A tow ball stands on a steel shelf, which is welded square to the removable rear plate of a tracked robot. The shelf needs bracing from below by a pair of identical pieces, 300 a year.

The datum is the corner between the plate's outer face and the shelf's underside, on the centre line. The shelf is 5 mm thick and reaches 110 mm out. The plate is 3 mm steel and continues 233 mm down. Its nearest fixing screws are 28 mm each side of centre, 21 and 211 mm down.

The ball's centre is 60 mm out and 129 mm up. It takes 1,600 N downward and 900 N rearward together.

Keep 50 mm each side of centre free for a pull handle and a socket. Nuts under the shelf begin 71 mm from centre. The hitch is painted, and lives in mud.

Together the two loads turn the shelf with 1,600 x 0.060 + 900 x 0.129 = 212 Nm. The weak member is the 3 mm plate, so the brace has to carry that moment to the plate's screws.

I make each piece a flat triangular plate in 3 mm S355, laser-cut and welded to both faces. It runs 215 mm down, past both screw rows. These are 190 mm apart, so the couple is about 1.1 kN a row. A short brace would end in the middle of the thin plate and bend it.

Along the shelf it is 100 mm long, which leaves 10 mm at the shelf's edge. The free edge slopes from 25 mm deep at the outer end to a 15 mm toe, with rounded corners. At 3 mm thick it fits between the handle's space and the nuts.

The inner corner is cut off, 5 mm each way, because the weld between shelf and plate runs through it: a 3 mm fillet there would hold a square corner about 1.5 mm off both faces. The piece's own welds then close the notch against mud.

CAD program (FreeCAD, mm):

```python
"""Hitch gusset, drawn lying flat: X runs out along the shelf, Y up the plate, and the origin is in the corner between them. The two pieces stand 62 to 65 mm each side of centre. The clipped corner clears the weld between shelf and plate."""

import math

import FreeCAD as App
import Part
from FreeCAD import Vector

SHELF_LENGTH = 110
GUSSET_T = 3
GUSSET_DROP = 215


def outline(corners):
    """A polygon; a third number rounds that corner."""
    points = [Vector(corner[0], corner[1], 0) for corner in corners]
    arcs = []
    ends = []
    for i, corner in enumerate(corners):
        point = points[i]
        if len(corner) == 3:
            radius = corner[2]
            back = (points[i - 1] - point).normalize()
            ahead = (points[(i + 1) % len(points)] - point).normalize()
            half = back.getAngle(ahead) / 2
            setback = radius / math.tan(half)
            start = point + back * setback
            end = point + ahead * setback
            middle = point + (back + ahead).normalize() * (radius / math.sin(half) - radius)
            arcs.append([Part.Arc(start, middle, end).toShape()])
            ends.append((start, end))
        else:
            arcs.append([])
            ends.append((point, point))

    edges = []
    for i, arc in enumerate(arcs):
        edges.append(Part.LineSegment(ends[i - 1][1], ends[i][0]).toShape())
        edges.extend(arc)
    return Part.Face(Part.Wire(edges))


gusset = outline([(5, 0), (0, -5), (0, -GUSSET_DROP), (15, -GUSSET_DROP, 5), (SHELF_LENGTH - 10, -25, 30), (SHELF_LENGTH - 10, 0)]).extrude(Vector(0, 0, GUSSET_T))

result = gusset
Part.show(result)
```
